Design an upright post on which the drive-wheel carrier of a pallet truck slides. The truck has two, one each side of the wheel.

Zero is the top face of the lower frame shelf. That shelf is 20 mm thick and has a 24 mm hole for the post. A castor's plate is bolted flat against its underside and covers the hole. The upper shelf lies from 380 to 395 and has a 30.1 mm hole. A washer screwed down beside that hole will overlap the post's end and keep it down. In between run two PTFE-lined bushes, bore 30.08, 30 long, with their middles at 36 and 238. They travel 13 mm up and down from there, all day.

At full wheel pull the lower bush pushes with 4 kN and the upper with 2 kN the other way. The post goes in from above, through a 40 mm opening, and our fitters must be able to draw it out again when the bushes wear. Quantity: 300 a year.

PTFE-lined bushes last only on a hard, smooth post, so this is hardened and ground 30 mm shafting, bought by the length. It needs cutting, a turned foot and one thread; the running surface stays as delivered.

The foot is 23.94 mm in diameter and 18 mm long. Its shoulder rests on the lower shelf and sets the height, while the foot's end stays 2 mm inside the hole. From the shoulder the post is 395 mm long, so its top is flush with the upper shelf and the washer can hold it.

With the bushes at the top of their travel, bending at the lower one is about 0.16 kN m, or 60 MPa. That is low; the bushes set the diameter, not strength.

An M8 thread, 12 mm deep, in the top takes a puller. Edges of 0.5 mm protect the bushes when the post goes in.

The part in build123d (millimetres):

```python
"""Guide post. Foot and top stand in holes that are reamed in line after welding.
z runs up from the floor, so the lower shelf's top face is at z = 170."""

import math
from build123d import *

sin = lambda degrees: math.sin(math.radians(degrees))
tan = lambda degrees: math.tan(math.radians(degrees))
DOWN = (0, 0, -1)
CUT = Mode.SUBTRACT
PITCH = {3: 0.5, 4: 0.7, 5: 0.8, 6: 1, 8: 1.25, 10: 1.5, 12: 1.75, 20: 2.5}
LUG_T = 15
SHELF_Z = 150
SHELF_T = 20
UPPER_Z = 550
POST_D = 30
POST_FOOT = 24


def outline(points, mode=Mode.ADD):
    """A closed outline through (x, y) or (x, y, corner radius)."""
    spots, ends, edges = [Vector(p[0], p[1]) for p in points], [], []
    for k, (point, here) in enumerate(zip(points, spots)):
        r = point[2] if len(point) > 2 else 0
        back, on = (spots[k - 1] - here).normalized(), (spots[(k + 1) % len(spots)] - here).normalized()
        half = back.get_angle(on) / 2
        ends.append((here + back * (r / tan(half)), here + (back + on).normalized() * (r / sin(half) - r), here + on * (r / tan(half))) if r else (here,))
    for k, end in enumerate(ends):
        if len(end) == 3:
            edges.append(Edge.make_three_point_arc(*end))
        if (ends[(k + 1) % len(ends)][0] - end[-1]).length > 1e-6:
            edges.append(Edge.make_line(end[-1], ends[(k + 1) % len(ends)][0]))
    add(Face(Wire(edges)), mode=mode)


def turned(profile, plane=Plane.XZ, mode=Mode.ADD):
    """Revolves a half section (r, z) about the plane's upright axis."""
    with BuildSketch(plane, mode=Mode.PRIVATE) as half:
        outline(profile)
    revolve(half.sketch, Axis(plane.origin, plane.y_dir), mode=mode)


def pattern(start, way):
    """One place or a list of places, all facing the same way."""
    return Locations(*[Plane(spot, z_dir=way) for spot in (start if isinstance(start, list) else [start])])


def rod(start, way, d, length, mode=Mode.ADD):
    with pattern(start, way):
        Cylinder(d / 2, length, align=(Align.CENTER, Align.CENTER, Align.MIN), mode=mode)


def bore(start, way, d, depth):
    rod(start, way, d, depth, CUT)


def tapped(start, way, size, depth):
    """A blind metric thread, with its core hole three pitches deeper."""
    bore(start, way, size, depth)
    bore(start, way, round(size - PITCH[size] + 0.001, 1), depth + 3 * PITCH[size])


PULLER_THREAD = 12

with BuildPart() as part:
    r, pilot, foot, top = POST_D / 2, POST_FOOT / 2 - 0.03, SHELF_Z + SHELF_T, UPPER_Z + LUG_T
    turned([(0, foot - 18), (pilot - 1, foot - 18), (pilot, foot - 17), (pilot, foot), (r - 0.5, foot), (r, foot + 0.5), (r, top - 0.5), (r - 0.5, top), (0, top)])
    tapped((0, 0, top), DOWN, 8, PULLER_THREAD)  # drawn out by this

result = part.part
```
